Ties the two rods of an air cylinder together and carries the customer's tooling. Datum: centre of its rear face; y runs forward to the tooling.

- Rods: 5.96 mm, at x = ±10, ending at y = 2. Each is tapped for an M3 x 8 cap screw (head 5.5 x 3).
- Stop pad: soft disc, 10 mm across and 4 mm thick, with a rim 11.7 x 1 mm at its front end. Its rear face lies at y = 2.2, where a 10 mm anvil meets it. It needs room to bulge to 10.8 mm, and must be replaceable.
- Stopping load: 500 N on the pad, against tooling at x = ±17.5.
- Tooling: two M4 threads in the front face and two M3 threads in both top and bottom edges, all at x = ±17.5. Nothing stands out of the front.
- Height under 16 mm, width under 52 mm, front face before y = 17.
- 5,000 a year.

The plate is milled from 6061 flat bar and anodised; at 5,000 a year, with holes in four sides, a casting would still need most of the same machining.

Thickness comes from the rod joint: a 2 mm pilot, 2.7 mm of clamped metal and a 3.3 mm counterbore make 8 mm, with the screw heads 0.3 mm below the face. The outline is 44 x 15 mm.

The pad's seat is 11 mm across and 6.2 mm deep, so the disc can bulge. An undercut at the floor, 11.8 mm across and 1.1 mm wide, catches its rim. A 2.5 mm hole through the 1.8 mm floor lets a pin push a worn pad out.

That seat makes the middle the weakest section. With 500 N there and the tooling's inertia at the M4 holes, it sees roughly 80 MPa, which 6061-T6 carries easily. The M4 threads run right through, and the tap holes of the M3 edge threads stop 0.7 mm short of them.

The part in build123d (millimetres):

```python
"""Yoke plate. Origin: the middle of the face toward the housing."""

import math
from build123d import *

ROD = 6
M3, M4, M5 = 3, 4, 5
TAP_DRILL = {M3: 2.5, M4: 3.3, M5: 4.2}
M3_CLEAR = 3.4
THREAD_MOUTH = 0.1  # countersink round a tapped hole
EDGE = 0.1  # broken edges of the end faces
CHAMFER = 0.3
LENGTH = 77
BORE_PITCH = 20
MOUNT_EDGE = 0.15
CBORE_DEPTH = 3.3
YOKE_W, YOKE_H, YOKE_T, YOKE_R, YOKE_GAP = 44, 15, 8, 0.4, 5.5
YOKE_HOLE_PITCH = 35
YOKE_THREAD, YOKE_DRILLED = 4, 4.8
YOKE_PILOT, YOKE_CBORE = 2, 6
STOP_RUN_OUT = 2.1
HEXAGON_H = 2
NUT_H = 2.4
ANVIL_T = 1.2
PAD_T = 4
PAD_SEAT, PAD_GROOVE_D, PAD_GROOVE_W = 11, 11.8, 1.1
PAD_VENT = 2.5  # takes the pad's gate scar, and lets a pin push a worn pad out
DRILL_POINT = 140
YOKE_HOLES_X = (-YOKE_HOLE_PITCH / 2, YOKE_HOLE_PITCH / 2)
YOKE_Y = LENGTH + YOKE_GAP
STOP_Y = LENGTH + NUT_H + STOP_RUN_OUT
STOP_HEAD_H = HEXAGON_H + ANVIL_T
PAD_SEAT_DEPTH = STOP_Y + STOP_HEAD_H + PAD_T - YOKE_Y
UP = (Align.CENTER, Align.CENTER, Align.MIN)
DOWN = (Align.CENTER, Align.CENTER, Align.MAX)


def point_length(d):
    return d / 2 / math.tan(math.radians(DRILL_POINT / 2))


def drilled(d, depth, mouth=0.0, angle=45, point=False):
    """The tool for a hole that goes down from z = 0, with a chamfer of width mouth at angle to its axis."""
    with BuildPart() as hole:
        Cylinder(d / 2, depth, align=DOWN)
        if mouth:
            Cone(d / 2, d / 2 + mouth, mouth / math.tan(math.radians(angle)), align=DOWN)
        if point:
            with Locations((0, 0, -depth)):
                Cone(0, d / 2, point_length(d), align=DOWN)
    return hole.part


def tapped(size, thread, depth, point=True):
    """The tool for a blind tapped hole that goes down from z = 0."""
    thread_part, core = drilled(size, thread, THREAD_MOUTH), drilled(TAP_DRILL[size], depth, point=point)
    with BuildPart() as hole:
        add([thread_part, core])
    return hole.part


rear, front = Plane.XZ, Plane((0, YOKE_T, 0), x_dir=(1, 0, 0), z_dir=(0, 1, 0))
pilot, pad_seat = drilled(ROD, YOKE_PILOT, CHAMFER), drilled(PAD_SEAT, PAD_SEAT_DEPTH, CHAMFER)
counterbore, edge_thread = drilled(YOKE_CBORE, CBORE_DEPTH, MOUNT_EDGE), tapped(M3, YOKE_THREAD, YOKE_DRILLED, point=False)
with BuildPart() as yoke:
    with BuildSketch(rear):
        RectangleRounded(YOKE_W, YOKE_H, YOKE_R)
    extrude(amount=-YOKE_T)
    chamfer(yoke.faces().filter_by(Axis.Y).edges(), EDGE)
    # Pilots for the rods and the undercut seat of the stop pad
    with Locations(rear.offset(-PAD_SEAT_DEPTH)):
        Cylinder(PAD_GROOVE_D / 2, PAD_GROOVE_W, align=UP, mode=Mode.SUBTRACT)
    with Locations(rear):
        add(pad_seat, mode=Mode.SUBTRACT)
        with GridLocations(BORE_PITCH, 0, 2, 1):
            add(pilot, mode=Mode.SUBTRACT)
    # Sunk screws for the rods, the pad's vent, and two M4 threads for the payload
    with Locations(front), GridLocations(BORE_PITCH, 0, 2, 1):
        add(counterbore, mode=Mode.SUBTRACT)
        Hole(M3_CLEAR / 2, YOKE_T)
    with Locations(front):
        CounterSinkHole(PAD_VENT / 2, PAD_VENT / 2 + EDGE, YOKE_T, 90)
    for face in (rear, front):
        with Locations(face), GridLocations(YOKE_HOLE_PITCH, 0, 2, 1):
            CounterSinkHole(M4 / 2, M4 / 2 + THREAD_MOUTH, YOKE_T, 90)
    # Two M3 threads on top; the same underneath
    for side in (1, -1):
        with Locations(*[Plane((x, YOKE_T / 2, side * YOKE_H / 2), z_dir=(0, 0, side)) for x in YOKE_HOLES_X]):
            add(edge_thread, mode=Mode.SUBTRACT)

result = yoke.part
```
